The user of a walking frame leans on this with up to 750 N, often with a damp palm, and must not slide off either end. It sits on a level aluminium rail of 25.4 mm. The straight part free for it is 150 mm long, between a bolt head in front and a bend behind.

The only way on is from the end of a leg and round a bend of 64 mm radius, measured at the tube's axis. Once in place it must neither turn nor creep.

Aim for 30 to 45 mm across, for a palm 90 mm wide. It gets rain, sweat and household cleaner. We fit 100,000 a year by hand.

It has to pass a bend and then hold tight, so it is a soft, closed-cell nitrile foam, which does not soak up rain or sweat. The bore is moulded at 23 mm and stretches by 2.4 mm on the rail. Air blows it round the bend over a wet film of cement, which then sets under the stretch.

It is 118 mm long and fits the straight. A bead of 39 mm near each end stops the hand; the crests are about 97 mm apart, for the 90 mm palm. Between them the grip narrows to 36 mm and swells to 38 mm in the middle. Stretched, it grows to about 41 mm at most.

Between the beads the foam is at least 6.5 mm thick as moulded, and the ends are rounded. A core pin forms the bore, and the two mould halves part along the grip.

CAD program (CadQuery, mm):

```python
"""Grip."""

import cadquery as cq

GRIP_L = 118
GRIP_D = 39
GRIP_NECK = 36
GRIP_BORE = 23  # as made: it is stretched over the rail

end, bore, bead, neck = GRIP_L / 2, GRIP_BORE / 2, GRIP_D / 2, GRIP_NECK / 2
grip = (
    cq.Workplane("XZ")
    .moveTo(bore, -end)
    .lineTo(bead - 3.5, -end)
    .threePointArc((bead, 9 - end), (neck, 18 - end))
    .threePointArc((bead - 0.5, 0), (neck, end - 18))
    .threePointArc((bead, end - 9), (bead - 3.5, end))
    .lineTo(bore, end)
    .close()
    .revolve(360, (0, 0, 0), (0, 1, 0))
)

result = grip
```
